Two identical side plates form the skeleton of a robot finger's first segment, one on each side of a 5.8 mm wide knuckle bracket. With four fingers a hand and 1,000 hands a year, we need 8,000.

From the knuckle axis, x runs along the finger and y toward the palm:
- knuckle axle at (0, 0) and middle axle at (32, 2.5), both with 2.52 mm ends that the plate must grip;
- drive rod's pin, 2.5 mm, at (−5, −5.7), free to turn;
- return spring's pin, 1.5 mm, at (−0.6, −4.9);
- fixed stop pin, 2.012 mm, in the bracket at (−3.5, 4.3). The plate must rest on it when the finger is straight and leave it as the finger closes 85°.

In the worst overload a pair of plates takes 1,480 N from the rod and 760 N from the middle joint, both along +x, and the middle joint also pushes 200 N toward the back (−y). The knuckle axle reacts about 2,240 N. The finger is 15 mm wide over its covers. Dry, indoors.

The knuckle hole and the neck beside it decide the material. Each plate takes half of 2,240 N on a 2.5 mm hole, and at 1.2 mm thick that is 1,120 / (2.5 × 1.2) = 373 MPa. The neck, at x = 4.2, is 6.95 mm deep and takes 100 × 27.8 + 380 × 3.48 = 4,100 N mm in each plate. That bends it to 4,100 / (1.2 × 6.95² / 6) = 424 MPa, and the pull adds 380 / (1.2 × 6.95) = 46 MPa, so 470 MPa in all. Hard 301 spring steel, which yields at about 965 MPa, carries both in a sheet thin enough for a 15 mm finger; soft stainless would let the hole stretch and the neck bend.

The part is flat, so a laser cuts the outline. A laser edge is too rough for a press fit or a pivot, so the holes are drilled and reamed in a jig: 2.5 mm for the axle ends, 2.53 mm for the turning rod pin and 1.6 mm for the spring pin.

The rim follows the loads, with a 3.6 mm radius round the knuckle, 2.9 mm at the middle joint and 2.3 mm at the rod pin. Beside the knuckle a heel with a hollow of the stop pin's own radius rests on that pin, so contact is spread and no separate stop is needed. With no bends or countersinks, one plate serves both sides.

The part in OpenSCAD (millimetres):

```openscad
// Finger plate. Its heel lies on the stop pin when the finger is open.

$fn = 96;

PIN_GROUND = 2.012;
SPIGOT_D = 2.5;
ROD_PIN_RUN = 2.53;
SPRING_PIN_HOLE = 1.6;
MIDDLE = [32, 2.5];  // middle joint from the knuckle
CRANK = [-5, -5.7];  // rod pin from the knuckle
ANCHOR = [-3.5, 4.3];  // fixed stop pin in the bracket, whose ends stop the open finger
SPRING_PIN = [-0.6, -4.9];
PLATE_T = 1.2;

function polar(r, angle) = r * [cos(angle), sin(angle)];

function turned(point, angle) = polar(point[0], angle) + polar(point[1], angle + 90);

function positive(angle) = (angle % 360 + 360) % 360;

// Direction from the centres to the tangent points of the line from circle a to circle b
function normal(a, b) =
    atan2(b[1] - a[1], b[0] - a[0])
    - acos((a[2] - b[2]) / norm([b[0] - a[0], b[1] - a[1]]));

function arc(circle, start, end) =
    let (
        sweep = circle[2] > 0 ? positive(end - start) : -positive(start - end),
        steps = max(1, ceil(abs(sweep) / 360 * $fn))
    )
    [for (i = [0 : steps]) [circle[0], circle[1]] + polar(circle[2], start + sweep * i / steps)];

// The face inside a belt laid anticlockwise round circles [x, y, r]; a negative r is a hollow.
module belt(circles) {
    n = len(circles);
    normals = [for (k = [0 : n - 1]) normal(circles[k], circles[(k + 1) % n])];
    polygon([
        for (k = [0 : n - 1])
            each arc(circles[k], normals[(k + n - 1) % n], normals[k])
    ]);
}

// holes is a list of [diameter, points]
module plate(circles, thickness, holes) {
    linear_extrude(thickness)
        difference() {
            belt(circles);
            for (hole = holes, point = hole[1])
                translate(point) circle(d = hole[0]);
        }
}

pin = PIN_GROUND / 2;
heel = 0.8;
heel_at = ANCHOR + turned([0.3, pin + heel], atan2(ANCHOR[1], ANCHOR[0]));
rim = [
    [CRANK[0], CRANK[1], 2.3],
    [SPRING_PIN[0], SPRING_PIN[1], 1.7],
    [6.2, -12.2, -8],
    [MIDDLE[0], MIDDLE[1], 2.9],
    [25.6, 7.2, -4],
    [12, 0.2, 3],
    [4.2, 5.5, -3],
    [0, 0, 3.6],
    [ANCHOR[0], ANCHOR[1], -pin],
    [heel_at[0], heel_at[1], heel],
    [-4.6, 1.4, 2]
];

plate(rim, PLATE_T, [
    [SPIGOT_D, [[0, 0], MIDDLE]],
    [ROD_PIN_RUN, [CRANK]],
    [SPRING_PIN_HOLE, [SPRING_PIN]]
]);
```
